- Tail piece of a small belly-landing aircraft. It carries rudder, tailplane and rudder servo.
- Datum: centre of the tail boom's end, 28 mm across. A 22 mm tube stands 25 mm out of it, into this part.
- Rudder: upright hinge 150 mm aft, trailing edge at 189. Three lugs at 13.5, 101.5 and 186.5 mm up, each with a foot 16 by 5.8 and a 3 mm peg. Fin and rudder together need 0.025 m².
- Tailplane: 4 mm shaft across, 127 aft and 14 below, in bushes of 5.5 mm. A 2 mm crank on it drives a 2 mm pin, 14 mm behind, through 15 degrees up and 8 down. The 5 mm push rod arrives on the boom's axis.
- Servo: 30 by 10 by 35 mm, output upward, arm 54 mm up, to starboard. Two 2.2 mm tapping screws hold its lugs, 36 mm apart and 17 mm below the arm.
- Tailplane tips, 247 mm out, stay off the ground to 5 degrees of bank, with the tailplane level.
- Loads: 17 N sideways, 28 N on the tailplane. Two a year.

So many seats and channels in one slim body suit printed nylon; any mould would need cores from every side. The seats for the tube and the bushes are then brought to size on the drill press.

The blade tapers upward and gives about 0.028 m² with the rudder. Above the foot it is hollow with 1 mm walls and an upright web, and solid behind each hinge lug. The lugs sit in glued pockets with a little play, so the rudder's wire can line them up while the glue sets.

The servo lies in a bay open to port, 47.5 by 52 mm, with a slot to starboard for its arm.

Below, a channel 9.4 mm wide takes the push rod and its clevis, and a 2.6 mm slot the crank. The drive pin moves in a curved slot with 0.7 mm, or almost 3 degrees, to spare at each end.

A skeg 7 mm thick reaches 24.5 mm below the tailplane. The tips need 247 × tan 5° = 21.6 mm.

The part in FreeCAD (millimetres):

```python
"""Fin. x runs aft, y to starboard and z up; the centre of the boom's end lies at (1400, 0, -1.5)."""

import math
import FreeCAD as App
import Part
from FreeCAD import Vector

GLUE = 0.15  # bond line
PILOT = 1.7  # for the 2.2 tapping screws
BOOM_END = 1400
BOOM_Z = -1.5
SPIGOT_X = (1345, 1425)
SPIGOT_D = 22
TE_T = 1
WEB_T = 4
LUG_REACH = 8
PEG_D = 3
LUG_FOOT = (16, 5.8, 1.2)  # along the hinge, across it, thick
SERVO_X = (-6, 24)
SERVO_LUGS, SERVO_LUG_Y, SERVO_LUG_T = (-9, 27), -17, 1.5
ARM_T = 2
FIN = [  # z, leading edge, trailing edge, half thickness
    (-1, 1403, 1578, 10), (6, 1405, 1587, 10), (13, 1411, 1589, 9.8), (20, 1423, 1589, 9.4), (32, 1435, 1589, 8.9), (48, 1442, 1589, 8.4), (75, 1452, 1589, 7.7),
    (117, 1470, 1589, 6.4), (164, 1493, 1589, 5), (205, 1519, 1589, 3.6), (226, 1536, 1589, 2.8), (240, 1549, 1589, 2.1), (249, 1563, 1589, 1.5), (254, 1577, 1589, 0.9)]
FIN_FOOT = [(BOOM_END, 14, -15.5, 12.5), (1440, 13, -15, 13), (1480, 11.5, -14.5, 12), (1515, 9.5, -13.5, 10), (1546, 6.5, -12, 6)]  # x, half width, bottom, top
BAY_X, BAY_Z, BAY_FLOOR = (1483.5, 1531), (5, 57), 4.6
FIN_SERVO, FIN_ARM_Z = (1496, 0.6), 52.5
RUDDER_X = 1550
RUDDER_NOSE = 4.7
RUDDER_LUGS = (12, 100, 185)
TAIL_Z = -15.5
ELEVATOR = (-15, 8)
TAIL_LE = 1497  # leading edge at the root
PIVOT_X = 1527
DRIVE_PIN_X = 1541
CRANK_ARM = 14
DRIVE_PIN = (2, 40)
SKEG_HALF = 6
SKEG_X, SKEG_ROOT, SKEG_SOLE, SKEG_T = (1550, 1563), -22, -40, 7  # keeps the tailplane's tips off the ground to 5 degrees of bank
PUSH_Z = TAIL_Z + CRANK_ARM
PUSH_ROOM, CRANK_ROOM = 3.9, 7  # in the fin: below the push rod's axis, for its lock nut at any angle, and ahead of the pivot, for the bellcrank at full up
X, Y, Z = Vector(1, 0, 0), Vector(0, 1, 0), Vector(0, 0, 1)


def between(rows, at):
    """The row at that place, on smooth curves that pass through the given rows and never overshoot them."""
    k = min(max(sum(row[0] <= at for row in rows) - 1, 0), len(rows) - 2)

    def slope(i, j):
        p, q = ((rows[n + 1][j] - rows[n][j]) / (rows[n + 1][0] - rows[n][0]) for n in (max(i - 1, 0), min(i, len(rows) - 2)))
        return 2 * p * q / (p + q) if p * q > 0 else 0

    h = rows[k + 1][0] - rows[k][0]
    t = (at - rows[k][0]) / h
    return [(1 - t) ** 2 * ((1 + 2 * t) * rows[k][j] + t * h * slope(k, j)) + t * t * ((3 - 2 * t) * rows[k + 1][j] + (t - 1) * h * slope(k + 1, j)) for j in range(1, len(rows[0]))]


def steps(first, last, count, power=1):
    return [first + (last - first) * (k / count) ** power for k in range(count + 1)]


def curve(points):
    """A spline with evenly spaced knots, so that like sections loft cleanly."""
    spline = Part.BSplineCurve()
    spline.interpolate(Points=points, Parameters=[float(k) for k in range(len(points))])
    return spline.toShape()


def loft(sections):
    return Part.makeLoft(sections, True, False, False, 8)


def block(x, y, z):
    """A box between three pairs of coordinates."""
    return Part.makeBox(x[1] - x[0], y[1] - y[0], z[1] - z[0], Vector(x[0], y[0], z[0]))


def boss(at, way, d, length):
    """A cylinder from that point along that way."""
    return Part.makeCylinder(d / 2, length, Vector(*at), way)


def lead_in(at, way, d, size=0.4):
    """The chamfer at the mouth of a bore."""
    return Part.makeCone(d / 2 + size, d / 2 - size, 2 * size, Vector(*at), way)


def plate(points, t):
    """A plate of that thickness astride the plane of symmetry, from its outline in x and z."""
    outline = [Vector(x, -t / 2, z) for x, z in points]
    return Part.Face(Part.makePolygon(outline + outline[:1])).extrude(Vector(0, t, 0))


def thickness(u, half):
    """Half the thickness of a four-digit aerofoil at that share of its chord, with a blunt trailing edge."""
    return 10 * half * (0.2969 * math.sqrt(u) - 0.126 * u - 0.3516 * u ** 2 + 0.2843 * u ** 3 - 0.1036 * u ** 4) + TE_T / 2 * u ** 2


CHORD_SHARES = steps(0, 1, 14, 2)


def foil(z, le, te, half):
    """The section at that height."""
    upper, lower = ([Vector(le + u * (te - le), side * thickness(u, half), z) for u in CHORD_SHARES] for side in (1, -1))
    points = upper[::-1] + lower[1:]
    return Part.Wire([curve(points), Part.makeLine(points[-1], points[0])])


def foil_core(z, le, te, half, wall, end):
    """The room inside a section's wall, blunt at both ends."""
    def room(u):
        rate = (thickness(u + 1e-3, half) - thickness(u, half)) / (1e-3 * (te - le))
        return thickness(u, half) - wall * math.hypot(1, rate)
    start = next(u for u in steps(0, 1, 1000) if room(u) > 0.8)
    shares = steps(start, (end - le) / (te - le), 12, 1.6)
    upper, lower = ([Vector(le + u * (te - le), side * room(u), z) for u in shares] for side in (1, -1))
    return Part.Wire([curve(lower), Part.makeLine(lower[-1], upper[-1]), curve(upper[::-1]), Part.makeLine(upper[0], lower[0])])


def foot_section(x, inset=0):
    half, bottom, top = between(FIN_FOOT, x)
    across, upright = half - inset, (top - bottom) / 2 - inset
    ellipse = Part.Ellipse(Vector(0, 0, 0), max(across, upright), min(across, upright)).toShape()
    # the major axis lies along the longer way
    turn = App.Rotation(Z, -Y, X) if upright > across else App.Rotation(Y, Z, X)
    ellipse.Placement = App.Placement(Vector(x, 0, (top + bottom) / 2), turn)
    return Part.Wire([ellipse])


servo_x, servo_y = FIN_SERVO[0], -FIN_SERVO[1]
lug_z = FIN_ARM_Z + SERVO_LUG_Y
seat, high, wide = RUDDER_X - LUG_REACH, LUG_FOOT[0] / 2 + GLUE, LUG_FOOT[1] / 2 + GLUE

fin = loft([foot_section(row[0]) for row in FIN_FOOT])
fin = fin.fuse(loft([foil(*row) for row in FIN]))
fin = fin.cut(block((TAIL_LE - 4, RUDDER_X), (-20, 20), (-20, -5)))  # the tailplane swings beside the skeg
fin = fin.fuse(plate([(TAIL_LE - 5, -4), (TAIL_LE - 5, -12), (PIVOT_X - 6, SKEG_ROOT), (FIN_FOOT[-1][0], SKEG_ROOT), (FIN_FOOT[-1][0], -4)], 2 * SKEG_HALF))
fin = fin.cut(block((RUDDER_X - 3, FIN[-1][2] + 1), (-20, 20), (-20, 260)))
fin = fin.fuse(plate([(PIVOT_X - 6, SKEG_ROOT), (SKEG_X[0], SKEG_SOLE), (SKEG_X[1], SKEG_SOLE), (SKEG_X[1], SKEG_SOLE + 5), (FIN_FOOT[-1][0], SKEG_ROOT - 3), (FIN_FOOT[-1][0], SKEG_ROOT)], SKEG_T))
fin = fin.cut(boss((RUDDER_X, 0, FIN[0][0] - 0.6), Z, 2 * RUDDER_NOSE + 1.2, 260))

# hollow above the foot, round the bay and on both sides of a web
hollow = loft([foil_core(z, le + 1, te, half, wall=1, end=RUDDER_X - 7.5) for z, le, te, half in FIN[3:10]])
hollow = hollow.cut(block((BAY_X[0] - 1.2, BAY_X[1] + 1.2), (-20, 20), (0, BAY_Z[1] + 1.2)))
hollow = hollow.cut(block((1510, 1511), (-20, 20), (75, 260)))
for z in RUDDER_LUGS:  # solid behind each hinge lug
    hollow = hollow.cut(block((seat - WEB_T - 1.5, RUDDER_X), (-20, 20), (z - high - 1, z + high + 1)))
fin = fin.cut(hollow)

fin = fin.cut(block(BAY_X, (BAY_FLOOR - 20, BAY_FLOOR), BAY_Z))
for x, ends in zip(SERVO_LUGS, ((BAY_X[0], servo_x + SERVO_X[0] - 0.3), (servo_x + SERVO_X[1] + 0.3, servo_x + SERVO_LUGS[1] + 3))):
    fin = fin.fuse(block(ends, (servo_y + SERVO_LUG_T / 2, BAY_FLOOR), (lug_z - 4, lug_z + 4)))
    fin = fin.cut(boss((servo_x + x, servo_y, lug_z), Y, PILOT, 6.6))
fin = fin.cut(block((servo_x - 5.5, servo_x + 14), (0, 20), (FIN_ARM_Z - 1.6, FIN_ARM_Z + 1.6)))  # the servo's arm reaches out to starboard
fin = fin.cut(loft([foot_section(x, 1.3) for x in steps(SPIGOT_X[1] + 2, BAY_X[0] - 1.2, 2)]))
fin = fin.cut(block((SPIGOT_X[1] + 14, BAY_X[0] - 3), (-6.5, 6.5), (0, 21)))  # lets the powder out
fin = fin.cut(boss((RUDDER_X, 0, 140), -X, 4, 10))
for z in RUDDER_LUGS:  # seats for the hinge lugs; the rudder's wire keeps them in line while the glue sets
    fin = fin.cut(block((seat, RUDDER_X), (-wide, wide), (z - high, z + high)))
    fin = fin.cut(boss((seat, 0, z), -X, PEG_D + 2 * GLUE, WEB_T + GLUE))
    fin = fin.cut(lead_in((seat, 0, z), -X, PEG_D + 2 * GLUE))
fin = fin.cut(boss((BOOM_END, 0, BOOM_Z), X, SPIGOT_D + 0.1, SPIGOT_X[1] - BOOM_END))
fin = fin.cut(lead_in((BOOM_END, 0, BOOM_Z), X, SPIGOT_D + 0.1))
fin = fin.cut(boss((BOOM_END, 0, BOOM_Z), X, 18, 30))
fin = fin.cut(block((BAY_X[0] - 6, BAY_X[0] + 1), (-3, 2), (BAY_Z[0], BAY_Z[0] + 10)))  # passes the servo's plug
fin = fin.cut(block((BOOM_END, PIVOT_X + 6), (-4.7, 4.7), (PUSH_Z - PUSH_ROOM, PUSH_Z + 3.8)))  # push rod and clevis
fin = fin.cut(block((PIVOT_X - CRANK_ROOM, DRIVE_PIN_X + 3.8), (-ARM_T / 2 - 0.3, ARM_T / 2 + 0.3), (SKEG_SOLE, PUSH_Z)))  # bellcrank
fin = fin.cut(boss((PIVOT_X, 0, PUSH_Z), Y, 5.5, 20))  # for the clevis screw's driver
fin = fin.cut(boss((PIVOT_X, -SKEG_HALF, TAIL_Z), Y, 5.5, 2 * SKEG_HALF))


def polar(r, angle):
    return Vector(r * math.cos(math.radians(angle)), 0, r * math.sin(math.radians(angle)))


# the drive pin's slot, round the pivot
low, top = -ELEVATOR[1] - 1, 1 - ELEVATOR[0]
middle = (low + top) / 2
radius, half = DRIVE_PIN_X - PIVOT_X, (DRIVE_PIN[0] + 0.9) / 2
slot = Part.Wire([
    Part.Arc(polar(radius + half, low), polar(radius + half, middle), polar(radius + half, top)).toShape(),
    Part.Arc(polar(radius + half, top), polar(radius, top) + polar(half, top + 90), polar(radius - half, top)).toShape(),
    Part.Arc(polar(radius - half, top), polar(radius - half, middle), polar(radius - half, low)).toShape(),
    Part.Arc(polar(radius - half, low), polar(radius, low) + polar(half, low - 90), polar(radius + half, low)).toShape()])
slot.translate(Vector(PIVOT_X, -SKEG_HALF, TAIL_Z))
fin = fin.cut(Part.Face(slot).extrude(Vector(0, 2 * SKEG_HALF, 0)))

result = fin.removeSplitter()
Part.show(result)
```
